This bar carries the left guide rail of a robot's lift column. Measure from its lower end, midline and outer face.

- End plates: 635 mm apart. Each has M5 screws 23 mm either side of the midline and a 5 mm dowel on it, all 6 mm deep from the outer face.
- Rail: 15 mm wide, seated 10 mm from the outer face; M4 screws every 60 mm from 15 to 615.
- Limit sensors: 26 × 20 mm feet, 12 mm from the outer face, centred 27.75 mm forward at 108 and 526; M3 screws 18 mm apart along the bar.
- Outer shells: M4 at 6, 197, 388 and 579, both 15 and 31 mm forward.
- Rear web: lies 42 mm behind the midline; M4 at 30, then every 115 mm.

The flat room is 90 mm wide. A guide block pushes the rail sideways with 150 N at rest and up to 700 N in fast moves. Keep it light. We need 250 a year.

The rail must stay straight under a sideways push, so I use the bar's width for stiffness: 84 × 12 mm in 6061-T6, milled from plate. At the middle, where pockets weaken both sides, 150 N bends it about 0.03 mm between its ends (I = 427,000 mm⁴). 700 N bends it 0.13 mm while the move lasts, and makes only 11 MPa.

A groove 15.1 mm wide and 2 mm deep runs the full length. It puts the rail on its 10 mm plane and aligns it without a separate stop. The rail's M4 threads go through the 10 mm left.

Four pockets, 165 × 18 mm and 9 mm deep, take out 0.28 kg. Three lie behind the rail. In front there is only the middle one, because the sensors need the solid face at 108 and 526. All four end short of the shell screws. Behind them 11 mm of edge remains, enough for the web's blind M4 threads, which are drilled 9.4 mm deep. The end and edge holes are drilled in a jig.

The model, in CadQuery:

```python
"""Left upright."""

import cadquery as cq

PITCH = {1.6: 0.35, 2: 0.4, 3: 0.5, 4: 0.7, 5: 0.8, 6: 1}
TAP_DRILL = {1.6: 1.25, 2: 1.6, 3: 2.5, 4: 3.3, 5: 4.2, 6: 5}
GRIP, LIGHT_GRIP = 0.02, 0.01  # of a pressed ring or dowel, and of a journal or a thin dowel


def tight(d):
    """The reamer for the hole that keeps a dowel."""
    return round(d - (GRIP if d > 3 else LIGHT_GRIP), 2)


def grid(xs, ys):
    return [(x, y) for x in xs for y in ys]


def both(value):
    return (-value, value)


def blind_tap(d, depth):
    """Arguments of cboreHole for a blind thread: the drill runs two pitches deeper."""
    return TAP_DRILL[d], d, depth, depth + 2 * PITCH[d]


STROKE = 400
FOOT_T = 13
FOOT_RECESS = 2
SEAM_Y = -23
SEAM_SCREW_OFFSET = 8
SEAM_LEVELS = [29 + 191 * k for k in range(4)]
CAP_T = 12
CAP_TOP = 680
FLOOR_T = 12
TOP_T = 10
FLOOR_Z = FOOT_T - FOOT_RECESS
DECK_Z = FLOOR_Z + FLOOR_T
CAP_Z = CAP_TOP - CAP_T
TOP_Z = CAP_Z - TOP_T
UPRIGHT_W, UPRIGHT_T, UPRIGHT_L = 84, 12, TOP_Z - DECK_Z
UPRIGHT_SCREW_Y = 23
UPRIGHT_POCKET, UPRIGHT_POCKET_Y = (165, 18, 9), 22
RAIL_W = 15
RAIL_START = 5
RAIL_GROOVE = 2
RAIL_HOLES = [10 + 60 * k for k in range(11)]
FLAG_H = 24
FLAG_LEVEL = 140
LIMIT_Y, LIMIT_PITCH, LIMIT_TRIP = -27.75, 18, 3  # the sensors trip so far before the bumpers
LIMIT_LEVELS = (FLAG_LEVEL - FLAG_H / 2 + LIMIT_TRIP, FLAG_LEVEL + STROKE + FLAG_H / 2 - LIMIT_TRIP)
WEB_LEVELS = [30 + 115 * k for k in range(6)]

# x runs up the column and z inward
rail = grid([RAIL_START + x for x in RAIL_HOLES], (0,))
seam = grid([z - DECK_Z for z in SEAM_LEVELS], [-(SEAM_Y + y) for y in both(SEAM_SCREW_OFFSET)])
web = grid(WEB_LEVELS, (0,))
end_screws = grid(both(UPRIGHT_SCREW_Y), (0,))
sensor = grid([z - DECK_Z + x for z in LIMIT_LEVELS for x in both(LIMIT_PITCH / 2)], (-LIMIT_Y,))

# The pockets lighten the bar between the seam's screws, and spare the limit sensors
length, width, pocket_depth = UPRIGHT_POCKET
between = [(low + high) / 2 - DECK_Z for low, high in zip(SEAM_LEVELS, SEAM_LEVELS[1:])]
pockets = [*grid(between, (-UPRIGHT_POCKET_Y,)), (between[1], UPRIGHT_POCKET_Y)]

part = (
    cq.Workplane("XY")
    .box(UPRIGHT_L, UPRIGHT_W, UPRIGHT_T, centered=(False, True, False))
    .faces(">Z")
    .workplane(origin=(0, 0, 0))
    .tag("top")
    .pushPoints([(UPRIGHT_L / 2, 0)])
    .rect(UPRIGHT_L + 2 * RAIL_W, RAIL_W + 0.1)
    .cutBlind(-RAIL_GROOVE)
    .workplaneFromTagged("top")
    .pushPoints(pockets)
    .slot2D(length, width)
    .cutBlind(-pocket_depth)
    .workplaneFromTagged("top")
    .pushPoints(rail + seam)
    .hole(4)
    .workplaneFromTagged("top")
    .pushPoints(sensor)
    .hole(3)
)

part = (
    part.faces("<Y")
    .workplane(origin=(0, 0, UPRIGHT_T / 2))
    .pushPoints(web)
    .cboreHole(*blind_tap(4, 8))
)

for end in ("<X", ">X"):
    part = (
        part.faces(end)
        .workplane(origin=(0, 0, UPRIGHT_T / 2))
        .pushPoints(end_screws)
        .cboreHole(*blind_tap(5, 13))
        .faces(end)
        .workplane(origin=(0, 0, UPRIGHT_T / 2))
        .hole(tight(5), 8)
    )

result = part
```
